A tracked robot's sprocket sits on a swinging arm made of two side plates joined by a tube. This is the plate next to the drive chain.

- Datum: the axis of the sprocket's bearing housing, with x toward the arm's pivot.
- Housing: spigot 62 mm, flange 86 mm, four M6 screws on a 37 mm radius, the first at -22.2 degrees.
- Pivot at x = 193.3: a pressed-in bush 60 mm outside, with a 68 mm flange.
- Two M8 bolts for the chain guard at x = 96.6, y = ±15.
- The joining tube, 30 x 40 mm, meets the plate at x = 130.
- Chain and track together press the housing toward the pivot with up to 5.3 kN.
- The track's inner face passes 69 mm from the housing's axis at the nearest.
- Both bores must line up with those of the other plate.
- Mud, stones and water.
- 400 a year.

The plate is a strut between two bores. Mild steel, 6 mm thick, is laser cut and tumbled, then welded to the tube. Bores and threads are finished after welding, so both plates line up. The arm is then painted against rust, with its bores and threads masked.

The housing end has a radius of 44 mm, 1 mm more than the flange it supports and well inside the track. The pivot end has 38 mm, which leaves 8 mm of steel round the bush.

Between them the plate narrows to 54 mm. Less the two guard holes that is 228 mm², and 5.3 kN gives 23 MPa. Even a cut across the housing bore and through two screw holes keeps 84 mm², or 63 MPa. The waist runs into the round ends with 30 mm radii.

The M6 and M8 threads use the full 6 mm, so screws and bolts need no nuts at the plate.

CAD program (FreeCAD, mm):

```python
"""Outer arm plate."""

import FreeCAD as App
import Part
from FreeCAD import Vector
from math import atan2, cos, degrees, dist, pi, radians, sin, sqrt


def polar(origin, length, angle):
    return (origin[0] + length * cos(radians(angle)), origin[1] + length * sin(radians(angle)))


def heading(a, b):
    return degrees(atan2(b[1] - a[1], b[0] - a[0]))


TRACK_PITCH = 60
BAND_T = 9
LUG_H = 15
TREAD = BAND_T + LUG_H
SPROCKET_TEETH = 8
SPROCKET_R = round(SPROCKET_TEETH * TRACK_PITCH / 2 / pi - BAND_T / 2, 1)  # the cord lies in the middle of the band
SPROCKET = (-403, SPROCKET_R + TREAD)
CHAIN_PITCH = 12.7
CHAIN_SPAN = 15
CHAIN_ANGLE = 30
CHAIN_L = CHAIN_PITCH * CHAIN_SPAN
OUTPUT = polar(SPROCKET, CHAIN_L, CHAIN_ANGLE)
ECCENTRIC, HOUSING_SLOT = 3, 45
HOUSING_TURN = CHAIN_ANGLE - HOUSING_SLOT / 2
HOUSING_AT = polar(SPROCKET, -ECCENTRIC, HOUSING_TURN)
ARM_L, ARM_ANGLE = dist(HOUSING_AT, OUTPUT), heading(HOUSING_AT, OUTPUT)
ARM_T = 6
ARM_END_R = 44
ARM_PIVOT_R = 38
ARM_WAIST = 27
OUTER_HOUSING = (86, 62, 37, 3)
GUARD_STUDS = [(ARM_L / 2, 15), (ARM_L / 2, -15)]
BIG_BUSH = (55, 60, 10, 68, 2)  # bore, outside, length, flange, its thickness
QUARTERS = (0, 90, 180, 270)


def housing_screws(size, turn=0):
    return [polar((0, 0), size[2], turn + a) for a in QUARTERS]


def hole(x, y, radius):
    return Part.makeCylinder(radius, ARM_T + 2, Vector(x, y, -1))


def waist_fillet(x, end_r, along, side, r=30):
    """Points on the round end, mid-fillet and on the straight side."""
    centre = Vector(x + along * sqrt((end_r + r) ** 2 - (ARM_WAIST + r) ** 2), side * (ARM_WAIST + r), 0)
    to_end = (Vector(x, 0, 0) - centre).normalize()
    to_side = Vector(0, -side, 0)
    to_middle = (to_end + to_side).normalize()
    return [centre + d * r for d in (to_end, to_middle, to_side)]


def arm_plate(size):
    """From the housing's axis along X to the pivot."""
    a1, a2, a3 = waist_fillet(0, ARM_END_R, 1, 1)
    b1, b2, b3 = waist_fillet(ARM_L, ARM_PIVOT_R, -1, 1)
    c1, c2, c3 = waist_fillet(ARM_L, ARM_PIVOT_R, -1, -1)
    d1, d2, d3 = waist_fillet(0, ARM_END_R, 1, -1)
    outline = Part.Wire([
        Part.Arc(a1, a2, a3).toShape(),
        Part.LineSegment(a3, b3).toShape(),
        Part.Arc(b3, b2, b1).toShape(),
        Part.Arc(b1, Vector(ARM_L + ARM_PIVOT_R, 0, 0), c1).toShape(),
        Part.Arc(c1, c2, c3).toShape(),
        Part.LineSegment(c3, d3).toShape(),
        Part.Arc(d3, d2, d1).toShape(),
        Part.Arc(d1, Vector(-ARM_END_R, 0, 0), a1).toShape(),
    ])
    plate = Part.Face(outline).extrude(Vector(0, 0, ARM_T))
    holes = [hole(0, 0, size[1] / 2), hole(ARM_L, 0, BIG_BUSH[1] / 2)]
    holes += [hole(x, y, 6 / 2) for x, y in housing_screws(size, HOUSING_TURN - ARM_ANGLE)]
    return plate.cut(holes)


plate = arm_plate(OUTER_HOUSING)
plate = plate.cut([hole(x, y, 8 / 2) for x, y in GUARD_STUDS])

result = plate
Part.show(result)
```
